A pair of cords swings a robot hand sideways, and after assembly the fitter must take out their slack. One cord ends in this part.
- The cord is 0.8 mm thick and comes up from below at a slant, from a point 8 mm below the nut's floor and 5.6 mm beside its axis. Its knot is 2.6 mm across, and nothing may chafe it.
- Pull: 45 N in use, 129 N with the motor stalled.
- The part works in an M3 self-locking nut, 4 mm high, that sits in a nylon block. Call the nut's floor z = 0.
- Below the nut there is a 3.4 mm hole, which opens into the block's hollow after about 5 mm. Above it a round well of 8.4 mm opens to the outside, and a nut driver has to fit in there.
- At least 3 mm of slack must come out, with the nut's full height still engaged.
- The setting must hold under vibration.
- 60 a year, used indoors.

A hollow screw does it: the cord runs up its middle and is knotted in the head, and unscrewing it lifts the knot. It is turned from cold-drawn hexagon bar of free-cutting steel 11SMnPb30, so the flats come with the stock. The 1.2 mm drill must be drawn back often on its way through 13.5 mm, to clear the chips.

The head is 5 mm over flats, which leaves room for a driver's wall in the 8.4 mm well. A pocket 2.8 mm wide and 2.2 mm deep hides the knot, with 1.1 mm of wall round it. The 1.2 mm bore opens over a rounded lip at the bottom, and the piece is tumbled, then blackened and oiled against rust. A cone of the same width and depth would lean only 30° and the cord leans up to 57°, so under load the cord would bend over the cone's edges. The lip has a radius of 0.8 mm and turns through 60° before it ends at the 2 mm mouth, so the cord leaves it short of the edge.

The M3 shank is 10 mm long. Set with the head 2.5 mm above the nut, it reaches 3.5 mm below the floor. As the cord slants, a lift of 3.5 mm lengthens its way only from 7.2 to 9.8 mm, so 2.6 mm of slack come out, 0.4 mm too little. The head must be set 1.7 mm above the nut instead: the shank then reaches 4.3 mm below the floor, and just over 3 mm come out. Between core and bore about 3.3 mm² remain, so 129 N gives 39 MPa. But the slanting cord also pulls the shank's end sideways, with 108 N at 4.3 mm below the nut. On a section modulus of 1.25 mm³ that bends it with 370 MPa, and brass yields at 170 to 310 MPa, depending on its temper. With the 39 MPa that makes 409 MPa at most, so the piece is of cold-drawn 11SMnPb30, which yields at 440 MPa. The nut's locking ring holds the setting.

CAD program (OpenSCAD, mm):

```openscad
// Knot adjuster, of cold-drawn steel 11SMnPb30. It stands head up; z = 0 is the shank's lower end, not the nut's floor.

$fn = 96;
eps = 0.01;

LEAD = 0.3;  // lead-in of bores and shaft ends
TENDON_EYE = 1.2;
KNOT_SEAT = 2.8;
KNOT_DEPTH = 2.2;
FERRULE_MOUTH = 2;
LIP_RADIUS = 0.8;  // the slanting cord bends over this lip
ADJUSTER_THREAD = 3;
ADJUSTER_L = 10;
ADJUSTER_FLATS = 5;
ADJUSTER_HEAD_L = 3.5;

// An outline in radius and z, turned about z.
module turned(points) {
    rotate_extrude() polygon(points);
}

// Through an adjuster that stands on z = 0: the knot's pocket, the cord's bore and its rounded lip.
module tendon_socket(length, d, depth) {
    translate([0, 0, length - depth]) cylinder(d = d, h = depth + eps);
    r = TENDON_EYE / 2;
    // The lip's quarter circle would end just below the shank; where the shank's end cuts it off, the mouth has its width
    low = sqrt(pow(LIP_RADIUS, 2) - pow(r + LIP_RADIUS - FERRULE_MOUTH / 2, 2)) - LIP_RADIUS;
    turned(concat(
        [[0, low - 1], [r + 2 * LIP_RADIUS, low - 1], [r + 2 * LIP_RADIUS, low]],
        [for (a = [270:-3.75:180]) [r + LIP_RADIUS * (1 + cos(a)), low + LIP_RADIUS * (1 + sin(a))]],
        [[r, length], [0, length]]
    ));
}

ADJUSTER_TOP = ADJUSTER_L + ADJUSTER_HEAD_L;
ADJUSTER_PROFILE = [
    [ADJUSTER_THREAD / 2 - LEAD, 0],
    [ADJUSTER_THREAD / 2, LEAD],
    [ADJUSTER_THREAD / 2, ADJUSTER_L],
    [ADJUSTER_FLATS / 2, ADJUSTER_L],
    [ADJUSTER_FLATS / 2 + 0.5, ADJUSTER_L + 0.5]
];
socket_d = KNOT_SEAT;
socket_depth = KNOT_DEPTH;

module screw() {
    difference() {
        intersection() {
            cylinder(r = ADJUSTER_FLATS / 2 / cos(30), h = ADJUSTER_TOP, $fn = 6);
            turned(concat(
                [[0, 0]],
                ADJUSTER_PROFILE,
                [for (i = [4, 3]) [ADJUSTER_PROFILE[i][0], ADJUSTER_TOP + ADJUSTER_L - ADJUSTER_PROFILE[i][1]]],
                [[0, ADJUSTER_TOP]]
            ));
        }
        tendon_socket(ADJUSTER_TOP, socket_d, socket_depth);
    }
}

screw();
```
